Body of a small pneumatic gripper: cylinder below, two swinging jaws above. Origin: middle of the base; z up, x across, y through the thickness.

1. Piston: 10 mm bore on z. Its seal travels from z = 6.2 to 16.6.
2. Below it, a plug with 10 mm land and 11 mm flange, held by a DIN 472 ring at z = 0.7.
3. Above it, a pressed 9 mm bush from z = 20.85 to 23.1, then a 4 × 7 × 2.1 rod seal.
4. Jaws 5.42 mm thick turn on 3 × 10 mm pins along y at x = ±8, z = 38.25. Each puts up to 0.8 N m sideways into the body. Their heels, and the 5 mm head of the 4 mm piston rod that swings them, work between the pins and rise from below them as the jaws open; the head comes down to z = 26.65.
5. M3 screws with 5 mm sleeves: 15 mm apart in both broad faces, 17 mm apart in the base.
6. Two M3 ports in the left side, each with a 2 × 1.2 mm restrictor pressed into its bottom. A 3 mm Hall sensor in the right side, its tip at x = 5.8, y = 2, z = 7.5, held by an M2 set screw from the rear face.
7. A snapped-on cover shuts the top.
8. 8 bar; at most 27 × 17 mm in section; 5,000 a year.

One aluminium block carries bore and pivots, so the jaws stay true to the piston. At 5,000 a year an extruded profile, 24 × 14 mm with convex narrow sides, is worth its die. It is sawn, then milled from both ends and four sides.

Apart from the ring's groove, the bore's steps narrow upward: 11, 10, 9, 7 and 4.2 mm. All can be cut from the base in line. The port passages enter at z = 5.2 and 20.2, outside the seal's travel. The base holes sit at y = −3 and the ports at y = 2, which leaves 2 mm between their threads.

The cheeks stand 5.5 mm apart and are 2.65 mm thick. Over about 7 mm of jaw flank, 0.8 N m is 115 N, or roughly 90 MPa at the cheek's root. Each pin slips through the rear cheek and is gripped by the front one. A barb on each cheek, 0.6 mm proud, holds the cover. Hard anodising gives bore and cheeks a wearing face.

The model, in CadQuery:

```python
"""Housing."""

import math
import cadquery as cq

BODY_W, BODY_H = 24, 30.8
BODY_T = 14
SIDE_R, CORNER_R = 40, 0.4
EDGE = 0.2
ENTRY = 0.3  # lead-in of the rod seal's seat, the pivot holes and the gap
MOUNT_D, MOUNT_CORE = 3, 2.5
SEAT_D, SEAT_DEPTH, SEAT_EDGE = 5, 1.2, 0.1
CROSS_PITCH, CROSS_Z = 15, 12.3
CROSS_THREAD = 5.5  # from each broad face
BASE_PITCH, BASE_Y, BASE_THREAD, BASE_DRILL = 17, -3, 7, 8.5
BORE, BORE_TOP = 10, 20.85
MOUTH_D, MOUTH_DEPTH = 11, 2.7
RING_D = 11.4
RING_GROOVE_W = 1.1
RING_Z = 0.7
LEAD_IN, LEAD_ANGLE = 0.35, 30  # where a seal or a press fit enters
ROD_SEAL_D = 7
ROD_SEAL_SEAT = 2.2
ROD_D = 4
ROD_HOLE_D = 4.2
RETAINER_D = 9
RETAINER_T = 2.25
SEAL_Z = BORE_TOP + RETAINER_T
PORT_D, PORT_Y, PORT_Z, PORT_PITCH = 3, 2, 5.2, 15
PORT_FACE_D, PORT_FACE_X, PORT_THREAD, PORT_DRILL, PASSAGE_D = 7, 11.55, 3.5, 4.25, 1
RESTRICTOR_D = 2
RESTRICTOR_FLOOR = 5.6
PILOT_D, PILOT_DEPTH = 1.6, 6.1  # leaves the restrictor's shoulder
SENSOR_D, SENSOR_Y, SENSOR_Z, SENSOR_TIP = 3.1, 2, 7.5, 5.8
SET_SCREW_D = 2
SET_SCREW_X = 9
NECK_INSET, NECK_T, NECK_R, CHEEK_TOP, CHEEK_EDGE = 1.1, 10.8, 0.8, 42, 0.8
GAP = 5.5  # between the cheeks
POCKET_L, POCKET_R, POCKET_FLOOR = 18.8, 1.1, 32  # for the heels; the ledge beyond each end is a jaw's overload stop
RECESS_L, RECESS_FLOOR = 18, 26.1
BARB_Z, BARB_H, BARB_W, BARB_OUT, BARB_RAMP, BARB_BLEND = 35.2, 1.5, 2.5, 0.6, 0.4, 5.5  # one on each cheek, for the cap
PIVOT_X = 8
PIVOT_Z = 38.25
PIVOT_D = 3
PIN_PRESS, PIN_SLIP = 0.01, 0.01  # a hole that grips a dowel pin is this much under size, and one that only guides it, over
STOP_REACH = 4.1
STOP_Z = PIVOT_Z - STOP_REACH
CROSS_HOLES = [(-CROSS_PITCH / 2, CROSS_Z), (CROSS_PITCH / 2, CROSS_Z)]
BASE_HOLES = [(-BASE_PITCH / 2, BASE_Y), (BASE_PITCH / 2, BASE_Y)]
PIVOTS = [(PIVOT_X, PIVOT_Z), (-PIVOT_X, PIVOT_Z)]
PORTS = [(PORT_Y, PORT_Z), (PORT_Y, PORT_Z + PORT_PITCH)]


def tan(degrees):
    return math.tan(math.radians(degrees))


def drill_point(d):
    """Height of the cone that a 118 degree drill leaves."""
    return d / 2 / tan(59)


def side_x(y, inset=0):
    """Half the width of the body section at y."""
    return BODY_W / 2 - SIDE_R + math.sqrt((SIDE_R - inset) ** 2 - y**2)


def body_section(inset=0, corner=CORNER_R, thickness=None):
    """Two flat broad faces between two convex narrow sides."""
    y = thickness / 2 if thickness else BODY_T / 2 - inset
    x = side_x(y, inset)
    middle = side_x(0, inset)
    return (
        cq.Sketch()
        .segment((-x, -y), (x, -y))
        .arc((x, -y), (middle, 0), (x, y))
        .segment((x, y), (-x, y))
        .arc((-x, y), (-middle, 0), (-x, -y))
        .assemble()
        .vertices()
        .fillet(corner)
    )


def barb():
    """A flat, blended into the cheek at both ends. Square underneath, with a ramp on top."""
    root, crest, half = NECK_T / 2, NECK_T / 2 + BARB_OUT, BARB_W / 2
    end = half + math.sqrt(BARB_BLEND**2 - (BARB_BLEND - BARB_OUT) ** 2)
    side = (
        cq.Workplane("YZ")
        .polyline([(0, 0), (crest, 0), (crest, BARB_H - BARB_RAMP), (crest - BARB_RAMP, BARB_H), (0, BARB_H)])
        .close()
        .extrude(BODY_W, both=True)
    )
    return (
        cq.Workplane("XY")
        .moveTo(-end, root)
        .radiusArc((-half, crest), -BARB_BLEND)
        .lineTo(half, crest)
        .radiusArc((end, root), -BARB_BLEND)
        .close()
        .extrude(BARB_H)
        .intersect(side)
    )


def round_tool(points):
    """The room of a stepped hole that runs from z = 0 into +z, from half its section as (radius, z)."""
    return (
        cq.Workplane("XZ")
        .polyline([(0, points[0][1]), *points])
        .close()
        .revolve(360, (0, 0), (0, 1))
    )


def blind_thread(d, core, length, drilled):
    """Outline of a tapped hole, down to the drill's point."""
    return [(d / 2, length), (core / 2, length), (core / 2, drilled), (0, drilled + drill_point(core))]


def gap_outline():
    """Corners of the gap between the cheeks, anticlockwise. It flares at both ends, where the jaws go in."""
    x, y, flare = side_x(GAP / 2, NECK_INSET) - ENTRY, GAP / 2, BODY_T / 4
    front = [(-x - flare, -y - flare), (-x, -y), (x, -y), (x + flare, -y - flare)]
    return front + [(-u, -v) for u, v in front]


seat = [(SEAT_D / 2 + SEAT_EDGE, 0), (SEAT_D / 2, SEAT_EDGE), (SEAT_D / 2, SEAT_DEPTH), (MOUNT_D / 2, SEAT_DEPTH)]
cross_hole = round_tool([*seat, (MOUNT_D / 2, CROSS_THREAD), (MOUNT_CORE / 2, CROSS_THREAD), (MOUNT_CORE / 2, BODY_T / 2), (0, BODY_T / 2)])
base_hole = round_tool([*seat, *blind_thread(MOUNT_D, MOUNT_CORE, BASE_THREAD, BASE_DRILL)])
restrictor = RESTRICTOR_D / 2
port = round_tool([
    (PORT_FACE_D / 2, -1), (PORT_FACE_D / 2, 0), (PORT_D / 2, 0), *blind_thread(PORT_D, MOUNT_CORE, PORT_THREAD, PORT_DRILL)[:-1],
    (restrictor, PORT_DRILL + drill_point(MOUNT_CORE - 2 * restrictor)), (restrictor, RESTRICTOR_FLOOR), (PILOT_D / 2, RESTRICTOR_FLOOR),
    (PILOT_D / 2, PILOT_DEPTH), (PASSAGE_D / 2, PILOT_DEPTH + drill_point(PILOT_D - PASSAGE_D)), (PASSAGE_D / 2, PORT_FACE_X - ROD_D), (0, PORT_FACE_X - ROD_D)])
bore = round_tool([
    (MOUTH_D / 2 + EDGE, 0), (MOUTH_D / 2, EDGE), (MOUTH_D / 2, RING_Z), (RING_D / 2, RING_Z),
    (RING_D / 2, RING_Z + RING_GROOVE_W), (MOUTH_D / 2, RING_Z + RING_GROOVE_W), (MOUTH_D / 2, MOUTH_DEPTH),
    (BORE / 2 + LEAD_IN * tan(LEAD_ANGLE), MOUTH_DEPTH), (BORE / 2, MOUTH_DEPTH + LEAD_IN), (BORE / 2, BORE_TOP),
    (RETAINER_D / 2, BORE_TOP), (RETAINER_D / 2, SEAL_Z), (ROD_SEAL_D / 2 + ENTRY, SEAL_Z),
    (ROD_SEAL_D / 2, SEAL_Z + ENTRY), (ROD_SEAL_D / 2, SEAL_Z + ROD_SEAL_SEAT), (ROD_HOLE_D / 2, SEAL_Z + ROD_SEAL_SEAT),
    (ROD_HOLE_D / 2, RECESS_FLOOR), (0, RECESS_FLOOR)])

# Body, and the neck that carries band and cap
neck = (
    cq.Workplane("XY", origin=(0, 0, BODY_H))
    .placeSketch(body_section(NECK_INSET, NECK_R, NECK_T))
    .extrude(CHEEK_TOP - BODY_H)
)
housing = (
    cq.Workplane("XY")
    .placeSketch(body_section())
    .extrude(BODY_H)
    .faces("<Z or >Z")
    .edges()
    .chamfer(EDGE)
    .union(neck)
    .faces(">Z")
    .edges()
    .chamfer(CHEEK_EDGE)
)
cap_barb = barb().translate((0, 0, BARB_Z))
housing = housing.union(cap_barb).union(cap_barb.mirror("XZ"))

# Gap between the cheeks, pocket for the heels, and recess for the rod's head
gap = cq.Workplane("XY", origin=(0, 0, STOP_Z)).polyline(gap_outline()).close().extrude(CHEEK_TOP - STOP_Z)
pocket = (
    cq.Workplane("XY", origin=(0, 0, POCKET_FLOOR))
    .box(POCKET_L, GAP, STOP_Z - POCKET_FLOOR, centered=(True, True, False))
    .edges("|Z")
    .fillet(POCKET_R)
)
recess = cq.Workplane("XY", origin=(0, 0, RECESS_FLOOR)).slot2D(RECESS_L, GAP).extrude(POCKET_FLOOR - RECESS_FLOOR)
housing = housing.cut(gap).cut(pocket).cut(recess)

# Pivot holes: a pin slips through the rear cheek and is gripped by the front one, which lies on the anvil
rear = cq.Workplane("ZX", origin=(0, NECK_T / 2, 0))
pivots = [(z, x) for x, z in PIVOTS]
housing = housing.copyWorkplane(rear).pushPoints(pivots).hole(PIVOT_D - PIN_PRESS, BODY_T)
housing = (
    housing.copyWorkplane(rear)
    .pushPoints(pivots)
    .cskHole(PIVOT_D + PIN_SLIP, PIVOT_D + 2 * ENTRY, 90, NECK_T / 2)
)

# Cylinder, from the base
housing = housing.cut(bore)

# Mounting holes
for x, z in CROSS_HOLES:
    for s in (1, -1):
        housing = housing.cut(cross_hole.rotate((0, 0, 0), (1, 0, 0), -90 * s).translate((x, -s * BODY_T / 2, z)))
for x, y in BASE_HOLES:
    housing = housing.cut(base_hole.translate((x, y, 0)))

# Air ports, each with its restrictor's seat
for y, z in PORTS:
    housing = housing.cut(port.rotate((0, 0, 0), (0, 1, 0), 90).translate((-PORT_FACE_X, y, z)))

# Sensor seat and its set screw
sensor = cq.Workplane("YZ", origin=(SENSOR_TIP, SENSOR_Y, SENSOR_Z)).circle(SENSOR_D / 2).extrude(BODY_W / 2)
set_screw = cq.Workplane("ZX", origin=(SET_SCREW_X, SENSOR_Y, SENSOR_Z)).circle(SET_SCREW_D / 2).extrude(BODY_T / 2)
housing = housing.cut(sensor).cut(set_screw)

result = housing
```
